We need a washable dust filter for the air inlet of a disinfection robot: 200 a year, and dealers will order spares.

It lives in a flat metal tunnel on the inside of a panel. The tunnel is 140 mm long, 134 mm wide and 8.5 mm deep, open at both ends, with air passing through its broad faces. The panel's slots cover 135 × 114 mm in the middle of it. The tunnel's inner face has two windows, each 117 mm across the tunnel and 57 mm along it, with an 8 mm bar between them. At least 15 mm is free beyond each end and beside the tunnel.

The blower draws up to 50 m³ an hour through it, by a ring of 88 mm bore that presses on its inner face. No air may slip round the edges, and it must not wander out when the robot crosses a sill. Once the panel is unscrewed and off the robot, the cleaner pulls the filter out at one end and pushes it back without tools.

Open-cell foam can be rinsed and squeezed into place, so it needs neither frame nor fastener. I cut it by laser from 12 mm sheet; the tunnel presses it to 8.5 mm, about 30%, which closes the faces against bypass. It is 135 mm wide in a 134 mm tunnel, so the long edges seal too.

The body is 140 mm long, as the tunnel is. Beyond each end it carries an ear 8 mm long that stands out 8 mm on both sides, so the whole measures 156 × 151 mm. Squeezed, the ears pass through the tunnel; once outside they spring open behind its ends and stop the filter creeping either way. They also give the fingers something to pull.

The bar covers about 11% of the ring's bore, so at 50 m³ an hour the air crosses the foam there at about 2.6 m/s. I therefore choose reticulated polyurethane foam with 20 to 30 pores per inch: plain open-cell foam keeps membranes across its cells and would hold back too much air.

CAD program (build123d, mm):

```python
"""Filter, as cut. Its ears spring out behind the tunnel's ends."""

import math
from build123d import *

UP = (Align.CENTER, Align.CENTER, Align.MIN)
SIDES = (1, -1)  # the filter's two ends
VENT_SLOT = (135, 4)
VENT_PITCH = 11
VENT_COUNT = 11
FILTER = (VENT_SLOT[0] + 5, VENT_PITCH * VENT_COUNT + 14)
FILTER_EAR = 8
FILTER_T = 12


def outline(corners, inset=0):
    """A face from corners (x, y) or (x, y, radius); counter-clockwise ones may be moved inward by inset."""
    spots = [Vector(*corner[:2]) for corner in corners]
    moved, radii = [], []
    for k, corner in enumerate(corners):
        come, go = (spots[k] - spots[k - 1]).normalized(), (spots[(k + 1) % len(spots)] - spots[k]).normalized()
        moved.append(spots[k] + Vector(-come.Y - go.Y, come.X + go.X) * (inset / (1 + come.dot(go))))
        radii.append(corner[2] - math.copysign(1, come.cross(go).Z) * inset if len(corner) > 2 else 0)
    face = Face(Wire.make_polygon(moved))
    for spot, radius in zip(moved, radii):
        if radius > 0:
            face = face.fillet_2d(radius, [face.vertices().sort_by_distance(spot)[0]])
    return face


def slab(length, width, radius, height, at=(0, 0, 0), plane=Plane.XY, mode=Mode.ADD):
    """A block with rounded upright corners, in the part that is being built."""
    face = outline([(a * length / 2, b * width / 2, radius) for a, b in ((-1, -1), (1, -1), (1, 1), (-1, 1))])
    extrude(plane.location * Pos(*at) * face, height, mode=mode)


length, height = FILTER
with BuildPart() as part:
    Box(length, height, FILTER_T, align=UP)
    for side in SIDES:
        slab(FILTER_EAR, height + 2 * FILTER_EAR, 2, FILTER_T, (side * (length + FILTER_EAR) / 2, 0, 0))

result = part.part
```
